We need 400 of these a year, to hold the claw of a posable wooden crab out in front of its shell.

- Datum: the shoulder pivot, x outward along the arm, y up.
- Shoulder: a level 3 mm shell plate with a split 3.3 mm hole. Along the arm's line the plate's edge is up to nearly 5 mm from the hole's centre. The arm swings at least 35° about the hole's axis.
- Wrist: at x 39.8, y −6. The claw is a 3 mm plate with the same hole, lying with its outer end 10° down. It turns at least 130°, and over that turn its edge is 3.2 to 5.5 mm from the pivot.
- The claw weighs 1.5 g, centred about 20 mm past the wrist.
- Both joints are pushed on by hand, with 40 N at most, stay where they are set, and come apart again.
- The shell's hole is marked with one triangle, the claw's with two.

Both neighbours are level plates with holes, so the arm stands upright between them with a fork at each end. I cut it by laser from 3 mm plywood.

The two forks grip alike: nubs 2.75 mm apart snap into the hole, and lands 2.88 mm apart press on the plate as a brake. The claw's weight asks under 1 N mm of the shoulder, so grip is for handling more than for load.

The slot depths follow the plates' edges. The shoulder root is 5.9 mm from its pivot and the wrist root 6.8 mm, which clears the claw's 5.5 mm edge with room for the arm's own thickness. The wrist slot is tilted 10° to give the droop.

The arm is about 17 mm deep at mid-length and still about 12 mm at the wrist slot's root, so that wood remains beside the slots for the prongs. Round ears at the slot roots spread their bending. One triangle marks the shoulder, two the wrist.

The part in OpenSCAD (millimetres):

```openscad
// Right claw arm.

$fn = 96;

SHEET = 3;
KERF = 0.15;
MARK_DEPTH = 0.3;
NUB_GAP = 2.75;  // between the flat crests of the two nubs
NUB_CREST = 1.5;
NUB_RAMP = 0.65;  // rises from the plate's face at 11 degrees
SQUEEZE = 0.12;  // the lands are this much closer than the sheet is thick
LAND_LENGTH = 2.3;  // from the pivot
SLOT = 3.15;  // behind the lands the walls stand clear of the plate, so that the whole prong springs
STEP_LENGTH = 0.15;  // of the steps behind nub and land
PRONG_TIP = 1.8;  // pivot to the fork's mouth
LEAD_IN = 0.3;
EAR_WIDTH = 1;
EAR_LENGTH = 2;
EAR_SLANT = 20;
EAR_REACH = [0.4, 0.6];  // past the root and past the wall
TRIANGLE_SIDE = 2.3;
CLAW_ARM = [
    [[-1.9, 1.6], [-1.7, 2.9], [-0.7, 4.2], [2.3, 6.2], [6.3, 8.1]],
    [[6.3, 8.1], [12.3, 8.4], [20.3, 8], [26.8, 7.1]],
    [[26.8, 7.1], [28.8, 5.5], [31.3, 3.2], [35.3, 1], [40.3, -1.5], [41.9, -3.1], [41.9, -4.7]],
    [[41.9, -4.7], [41.4, -7.9]],
    [[41.4, -7.9], [40.6, -9.5], [38.3, -10.3], [32.3, -10.3], [24.3, -9.8], [16.3, -8.8], [9.3, -7.5], [3.3, -5.8], [-0.7, -3.8], [-1.7, -2.7], [-1.9, -1.6]],
    [[-1.9, -1.6], [-1.9, 1.6]],
];
SHOULDER_SLOT_DEPTH = 5.9;
WRIST = [39.8, -6];
WRIST_DROOP = 10;
WRIST_SLOT_DEPTH = 6.8;
CLAW_ARM_MARKS = [[2.3, 3.6, 0], [35.7, -2, -WRIST_DROOP], [38.6, -2.6, -WRIST_DROOP]];  // x, y, turn

SPLINE_STEPS = 24;  // between two points of a spline
eps = 0.01;

// Slope at point i of the cubic through it and the next three points in direction s.
function end_slope(p, t, i, s) =
    let (
        j = i + s, k = i + 2 * s, l = i + 3 * s,
        a = (p[j] - p[i]) / (t[j] - t[i]),
        b = (p[k] - p[j]) / (t[k] - t[j]),
        c = (p[l] - p[k]) / (t[l] - t[k]),
        ab = (b - a) / (t[k] - t[i]),
        bc = (c - b) / (t[l] - t[j]),
        abc = (bc - ab) / (t[l] - t[i])
    )
    a + (t[i] - t[j]) * (ab + (t[i] - t[k]) * abc);

// Slopes from point i on, for continuous curvature; the slope before i is q - c * slope at i.
function slopes(p, t, i, q, c) =
    i == len(p) - 1 ? [end_slope(p, t, i, -1)] :
    let (
        left = t[i] - t[i - 1],
        right = t[i + 1] - t[i],
        rhs = 3 * (right / left * (p[i] - p[i - 1]) + left / right * (p[i + 1] - p[i])),
        pivot = 2 * (left + right) - right * c,
        q_i = (rhs - right * q) / pivot,
        c_i = left / pivot,
        rest = slopes(p, t, i + 1, q_i, c_i)
    )
    concat([q_i - c_i * rest[0]], rest);

// Cubic spline through at least four points, spaced by chord length, without its last point.
function spline(p) =
    let (
        t = [for (i = 0, s = 0; i < len(p); s = s + (i + 1 < len(p) ? norm(p[i + 1] - p[i]) : 0), i = i + 1) s],
        first = end_slope(p, t, 0, 1),
        m = concat([first], slopes(p, t, 1, first, 0))
    )
    [for (i = [0 : len(p) - 2], k = [0 : SPLINE_STEPS - 1])
        let (u = k / SPLINE_STEPS, v = 1 - u, h = t[i + 1] - t[i])
        v * v * (1 + 2 * u) * p[i] + u * u * (3 - 2 * u) * p[i + 1]
            + h * u * v * (v * m[i] - u * m[i + 1])];

module outline(runs) {
    polygon([for (run = runs) each len(run) == 2 ? [run[0]] : spline(run)]);
}

// The slot of a fork whose pivot is at a point, with its root that deep along the heading.
module fork(at, heading, depth) {
    face = SHEET / 2;
    crest = NUB_GAP / 2;
    land = (SHEET - SQUEEZE) / 2;
    wall = SLOT / 2;
    nub = NUB_CREST / 2;
    throat = -NUB_CREST / 2 - NUB_RAMP;
    beyond = -2 * PRONG_TIP - throat;
    side = [
        [beyond, face + 2 * LEAD_IN], [throat, face],
        [-nub, crest], [nub, crest], [nub + STEP_LENGTH, land],
        [LAND_LENGTH, land], [LAND_LENGTH + STEP_LENGTH, wall], [depth, wall],
    ];
    translate(at) rotate(heading) {
        polygon(concat(side, [for (i = [len(side) - 1 : -1 : 0]) [side[i][0], -side[i][1]]]));
        for (way = [1, -1])
            translate([depth + EAR_REACH[0] - EAR_WIDTH / 2, way * (wall + EAR_REACH[1] - EAR_WIDTH / 2)])
                rotate(way * EAR_SLANT)
                    hull()
                        for (x = [0, EAR_WIDTH - EAR_LENGTH])
                            translate([x, 0]) circle(d = EAR_WIDTH);
    }
}

// One pairing mark, a beam wide. Triangles pair the claws.
module sign() {
    rotate(90) difference() {
        circle(TRIANGLE_SIDE / sqrt(3) + KERF, $fn = 3);
        circle(TRIANGLE_SIDE / sqrt(3) - KERF, $fn = 3);
    }
}

// The pairing marks of a piece.
module marks(table) {
    for (mark = table)
        translate([mark[0], mark[1]]) rotate(mark[2]) sign();
}

difference() {
    linear_extrude(SHEET) difference() {
        outline(CLAW_ARM);
        fork([0, 0], 0, SHOULDER_SLOT_DEPTH);
        fork(WRIST, 180 - WRIST_DROOP, WRIST_SLOT_DEPTH);
    }
    translate([0, 0, SHEET - MARK_DEPTH])
        linear_extrude(MARK_DEPTH + eps) marks(CLAW_ARM_MARKS);
}
```
